The USB-C socket of a wearable battery needs a cover against rain and dust, to IP54, that can't get lost while the battery charges. The socket sits in a window in a 1.6 mm plastic wall. The window is 6.4 mm high, and its sides lean 3 degrees, from 12.4 mm wide at the top to 13.1 mm at the bottom. Measured from the window's centre, the socket's metal shell is centred 0.2 mm lower, and is 9.1 x 3.4 mm. The battery's edge lies 5 mm below that centre; to the side the wall is flat and free.

It is opened by fingernail at every charge, for years. We need 10,000 a year.

Rubber can seal, hold itself in and hinge, all in one piece, so this is a single pressing in EPDM, which stands weather and repeated bending.

A skirt 1.3 mm deep goes into the window, less than the wall's 1.6 mm. It copies the window's leaning sides but is 0.1 mm larger at each side and 0.15 mm larger above and below, so it is squeezed in all round and holds by friction. Its middle is open for the socket's shell, with the opening 0.2 mm below centre to match.

Outside, a plate of 16 x 9.4 mm and 1.2 mm thick overlaps the window by about 1.5 mm and stays inside the battery's edge. A strap 4 mm wide runs 16 mm past the plate. Its end is glued to the wall, and the free length bends as the hinge.

The plate lies flat on the wall, and alone would leave no gap for a fingernail, while the skirt holds the cap in. So the plate's end away from the strap has a lip 8 mm wide that runs 3 mm further. Its underside is 0.5 mm clear of the wall, to let a nail in, which leaves it 0.7 mm thick.

The part in FreeCAD (millimetres):

```python
"""Port cap. Z points out of the battery. Its skirt is squeezed into the window, round the USB-C receptacle; the end of its strap is glued to the case. A fingernail lifts it by the lip at its other end."""

import math
import FreeCAD as App
import Part
from FreeCAD import Vector

SHUT_OFF = 3.0
LID_T = 1.8
PACK_BOARD, PACK_BOARD_Z = (156.6, 41.6, 1.2), 2.0
USB_WINDOW = (12.4, 6.4)
USB_SHELL = (9.1, 3.4)
PORT_CAP, PORT_CAP_SKIRT, PORT_CAP_STRAP = (16, 9.4, 1.2), 1.3, (16, 4)
PORT_CAP_LIP = (3, 8, 0.5)  # for a fingernail: length, width, gap over the wall


def tan(degrees):
    return math.tan(math.radians(degrees))


def shape(points, z, height, r):
    """A prism on a polygon at height z, its upright edges rounded by r."""
    corners = [Vector(x, y, z) for x, y in points]
    face = Part.Face(Part.makePolygon(corners + corners[:1]))
    prism = face.extrude(Vector(0, 0, height))
    return prism.makeFillet(r, [e for e in prism.Edges if e.BoundBox.ZLength > height / 2])


def oblong(w, h, r, z, height, at=(0, 0)):
    x, y = at
    points = [(x - w / 2, y - h / 2), (x + w / 2, y - h / 2), (x + w / 2, y + h / 2), (x - w / 2, y + h / 2)]
    return shape(points, z, height, r)


TAB_Z, PORT_Z = PACK_BOARD_Z + PACK_BOARD[2], LID_T + USB_WINDOW[1] / 2

w, h, thick = PORT_CAP
head, high = USB_WINDOW[0] / 2 + 0.1, USB_WINDOW[1] / 2 + 0.15
foot = head + 2 * high * tan(SHUT_OFF)

plate = oblong(w, h, 2, 0, thick)
strap = oblong(w + PORT_CAP_STRAP[0], PORT_CAP_STRAP[1], 1.5, 0, thick, (PORT_CAP_STRAP[0] / 2, 0))
lip = oblong(2 * PORT_CAP_LIP[0], PORT_CAP_LIP[1], 1.5, PORT_CAP_LIP[2], thick - PORT_CAP_LIP[2], (-w / 2, 0))  # its inner half lies in the plate
skirt = shape([(-foot, -high), (foot, -high), (head, high), (-head, high)], -PORT_CAP_SKIRT, PORT_CAP_SKIRT, 0.3)
skirt = skirt.cut(oblong(*USB_SHELL, 1.2, -PORT_CAP_SKIRT, PORT_CAP_SKIRT, (0, TAB_Z + USB_SHELL[1] / 2 - 0.1 - PORT_Z)))

result = plate.fuse(strap).removeSplitter().fuse(lip).removeSplitter().fuse(skirt).removeSplitter()
Part.show(result)
```
